Carries the rear busbars of a battery module and guides the cell leads to them. Datum: x outward from the end plate's outer face, y from the middle, z from the underside; mm.

- Tube inside: y ±110, z 2.5 to 105.5.
- Cell bodies end at x -24 and must stand at z 4.5, on a resin layer to be dammed at x -34.
- Eight lead bundles, 1.2 thick and 45 tall about z 38, at y ±13.65, ±40.95, ±68.25, ±95.55. They arrive loosely gathered.
- Four copper bars, 4 thick, z 6 to 70, y ±2.95 to ±39.95 and ±57.55 to ±94.55, with 4 mm holes at y ±27.3 and ±81.9, z 12 and 64, and slots 4 wide, z 14 to 62, at y ±14.65 and ±69.25 for the bundles that come through them; neighbours differ by 7.3 V, or 8.4 V fully charged.
- Circuit board, 134 x 23 x 1.6, from z 72, holes 4 at y ±29, z 90. Faces of board and bars level at x -9.
- End wall from x -5.5 to 0, with 4 mm holes at y ±103.5, z 90, recessed to x -1 for the pegs' heads.
- Cover above at z 103.9, located by a 16.4 wide slot. Cables drop in at y ±40.5.

Live bars, a board and sixteen guided edges in one insulating piece point to moulding. Glass-filled V0 PBT stays stiff near warm copper and can be heat-staked.

It is a tray, 9.5 mm deep with a 2 mm back wall. Eight slots, 2 x 48 mm, pass the lead bundles. Behind them, ribs cut to 45° funnels gather the leads as the frame is pushed on, and walls part neighbouring groups.

A shelf 2 mm thick runs back to x -34. It carries the last 10 mm of each cell at z 4.5 and dams the resin.

Each bar sits on two 3.8 mm pegs; the upper is staked, the lower only locates. Ledges lift the board level with the bars. Ribs 1.2 mm thick stand between the bars. Two posts reach the end wall, where their pegs are staked. A tongue locates the cover sideways, and notches let the cables in.

The part in FreeCAD (millimetres):

```python
"""Rear frame."""

import math
import FreeCAD as App
import Part
from FreeCAD import Vector

LENGTH, WIDTH, HEIGHT, CORNER = 590, 225, 108, 4
REACH = 21
SHELL_WALL, CUT_R = 2.5, 1
PLAY = 0.2
CASE_PLAY = 0.5
FACE = LENGTH / 2 - REACH
INNER_R = CORNER - SHELL_WALL
INNER_Y, ROOF = WIDTH / 2 - SHELL_WALL, HEIGHT - SHELL_WALL
SIDES = (-1, 1)
PLATE_WALL = 4
POSTS = [(side * 103.5, 90) for side in SIDES]
POST_D = 5.5
SERIES = 8
PARALLEL = 3
CELL_L = 510
CELL_T = 8.6
TAPE_T = 0.1
CELL_PITCH = CELL_T + TAPE_T
SEAL_L = 5
LEAD_Z = 38
FOAM_GAP = 1.3
RESIN_T, RESIN_END = 2, 240  # the frames' shelves carry the cells at this height and dam the resin
BODY_END, CELL_FOOT = CELL_L / 2 - SEAL_L, SHELL_WALL + RESIN_T
GROUP = PARALLEL * CELL_PITCH - TAPE_T + FOAM_GAP
GROUP_Y = [(g - (SERIES - 1) / 2) * GROUP for g in range(SERIES)]
FOAM_Y = [(g - SERIES / 2) * GROUP for g in range(SERIES + 1)]
BAR_T = 4
BAR_FACE = -9
BAR_GAP = 1
SLOT_H = 48
BAR_BACK = BAR_FACE - BAR_T
BAR_PEGS = (-26, 26)  # above and below the leads, midway between two bundles
REAR_LINKS = [k * GROUP for k in (-3, -1, 1, 3)]
DRAFT, SKIN, FRAME_WALL, WEB = 0.5, 1.5, 2, 1.2
PEG_D = 3.8
HEAD_D = 5.6
HEAD_H = 1
REAR_RIBS = (-49, 0, 49)
LEAD_SLOT, NOTCH_W, NOTCH_Z, TONGUE_W = 2 * BAR_GAP, 12, 99, 16
GUIDE_X, GUIDE_Z, FUNNEL, RAMP = BODY_END + CASE_PLAY - FACE, (-18, 0, 18), 10, 15  # ribs that guide the leads to their slots
COVER_Z = ROOF - SKIN - PLAY / 2
BEVEL = 1
INSULATOR_X, FRAME_X = -PLATE_WALL - SKIN, BAR_BACK - FRAME_WALL
FIT_Y, FIT_Z = (CASE_PLAY - INNER_Y, INNER_Y - CASE_PLAY), (SHELL_WALL + CASE_PLAY, ROOF - CASE_PLAY)
BOARD_T, BOARD_Z = 1.6, (72, 95)
REAR_BOARD_W = 134
BOARD_PEGS = [(y, 90) for y in (-29, 29)]
BOARD_X = BAR_FACE - BOARD_T
TAB_Z = 71
CABLE_Y = 40.5


def about(middle, size):
    return middle - size / 2, middle + size / 2


def rectangle(x, u, v, r=0):
    """The outline u by v across x, with corners of radius r."""
    (y0, y1), (z0, z1) = u, v
    if r == 0:
        corners = [(y0, z0), (y1, z0), (y1, z1), (y0, z1), (y0, z0)]
        return Part.makePolygon([Vector(x, y, z) for y, z in corners])
    d = r * (1 - math.sqrt(0.5))
    p = [Vector(x, y, z) for y, z in (
        (y0 + r, z0), (y1 - r, z0), (y1 - d, z0 + d),
        (y1, z0 + r), (y1, z1 - r), (y1 - d, z1 - d),
        (y1 - r, z1), (y0 + r, z1), (y0 + d, z1 - d),
        (y0, z1 - r), (y0, z0 + r), (y0 + d, z0 + d),
    )]
    edges = []
    for i in (0, 3, 6, 9):
        edges.append(Part.LineSegment(p[i], p[i + 1]).toShape())
        edges.append(Part.Arc(p[i + 1], p[i + 2], p[(i + 3) % 12]).toShape())
    return Part.Wire(edges)


def block(along, u, v, r=0, draft=0):
    """The rectangle u by v, extruded from along[0] to along[1] and narrowing by the draft on its way."""
    inset = abs(along[1] - along[0]) * math.tan(math.radians(draft))
    root = rectangle(along[0], u, v, r)
    end = rectangle(along[1], (u[0] + inset, u[1] - inset), (v[0] + inset, v[1] - inset), max(r - inset, 0))
    return Part.makeLoft([root, end], True, True)


def mouth(face, depth, u, v):
    """A lead-in of 45 degrees round the opening u by v, which runs out inside the opening."""
    u, v = (about(sum(span) / 2, span[1] - span[0] + 2 * depth) for span in (u, v))
    return block((face, face + depth + PLAY), u, v, 0, 45)


def round_posts(root, length, r, draft):
    """A round, drafted piece along x at each post."""
    end_r = r - length * math.tan(math.radians(draft))
    return [Part.makeCone(r, end_r, length, Vector(root, y, z), Vector(1, 0, 0)) for y, z in POSTS]


def pegs(places, root, top):
    """Pegs along x through a piece whose face is at top, drawn with their heads staked. As moulded, each head is still a point that passes the hole."""
    shapes = []
    for y, z in places:
        shapes.append(Part.makeCylinder(PEG_D / 2, top - root, Vector(root, y, z), Vector(1, 0, 0)))
        shapes.append(Part.makeCylinder(HEAD_D / 2, HEAD_H, Vector(top, y, z), Vector(1, 0, 0)))
    return shapes


def frame_hollow():
    """Open toward the cells: a funnel to each slot, and a core in each post."""
    funnels = [mouth(GUIDE_X, FUNNEL, about(y, LEAD_SLOT), about(LEAD_Z, SLOT_H)) for y in GROUP_Y]
    return funnels + round_posts(FRAME_X, INSULATOR_X - FRAME_X - FRAME_WALL, POST_D / 2 - SKIN, 2 * DRAFT)


def frame_base():
    """What both busbar frames share: a tray with two posts, and behind it guides for the leads and a shelf for the cells."""
    top, shelf = COVER_Z - PLAY, (about(0, 2 * (INNER_Y - INNER_R)), (SHELL_WALL, CELL_FOOT))
    tray = block((FRAME_X, INSULATOR_X), FIT_Y, (FIT_Z[0], top), CUT_R + SKIN, DRAFT)
    tray = tray.cut(block((INSULATOR_X, BAR_BACK), (FIT_Y[0] + SKIN, FIT_Y[1] - SKIN), (FIT_Z[0] + SKIN, top - SKIN), CUT_R, DRAFT))
    floor_edges = [e for e in tray.Edges if abs(e.CenterOfMass.x - BAR_BACK) < 0.01]
    tray = tray.makeFillet(SKIN / 2, floor_edges)

    parts = [block((FRAME_X, BAR_BACK), about(0, TONGUE_W), (NOTCH_Z, FIT_Z[1]), 0, DRAFT)]
    for z in GUIDE_Z:
        parts.append(block((FRAME_X, GUIDE_X), FIT_Y, about(LEAD_Z + z, SKIN), 0, DRAFT))
    parts += round_posts(BAR_BACK, INSULATOR_X - BAR_BACK, POST_D / 2, DRAFT)
    tray = tray.multiFuse(parts).removeSplitter()

    openings = frame_hollow()
    for y in GROUP_Y:
        openings.append(block((BAR_BACK, FRAME_X), about(y, LEAD_SLOT), about(LEAD_Z, SLOT_H)))
    for opening in openings:
        tray = tray.cut(opening)

    ledge = block((FRAME_X, RESIN_END - FACE), *shelf, 0, DRAFT)
    end_edges = [e for e in ledge.Edges if abs(e.CenterOfMass.x - (RESIN_END - FACE)) < 0.01]
    ledge = ledge.makeChamfer(BEVEL, [max(end_edges, key=lambda e: e.CenterOfMass.z)])
    parts = [ledge]
    parts.append(block((FRAME_X, BAR_BACK), *shelf, 0, RAMP))  # the shelf rides up onto the shell's floor
    for y in FOAM_Y[1:-1]:  # walls between the leads of neighbouring groups
        parts.append(block((FRAME_X, GUIDE_X), about(y, SKIN), (FIT_Z[0], NOTCH_Z), 0, DRAFT))
    tray = tray.multiFuse(parts).removeSplitter()

    for side in SIDES:
        tray = tray.cut(block((INSULATOR_X, FRAME_X), about(side * CABLE_Y, NOTCH_W), (NOTCH_Z, HEIGHT), CUT_R, DRAFT))
    return tray


fittings = []
for y in REAR_RIBS:
    fittings.append(block((BAR_BACK, INSULATOR_X), about(y, WEB), (FIT_Z[0] + 1, TAB_Z), 0, DRAFT))
for z in (BOARD_Z[0] + 2, BOARD_Z[1] - 1):
    fittings.append(block((BAR_BACK, BOARD_X), about(0, REAR_BOARD_W), about(z, WEB), 0, DRAFT))
fittings += pegs(POSTS, INSULATOR_X, -HEAD_H)
lower, upper = ([(y, LEAD_Z + z) for y in REAR_LINKS] for z in BAR_PEGS)
for y, z in lower:
    fittings.append(Part.makeCylinder(PEG_D / 2, BAR_T, Vector(BAR_BACK, y, z), Vector(1, 0, 0)))  # a bar's lower peg only locates it
fittings += pegs(upper + BOARD_PEGS, BAR_BACK, BAR_FACE)

result = frame_base().multiFuse(fittings).removeSplitter()
Part.show(result)
```
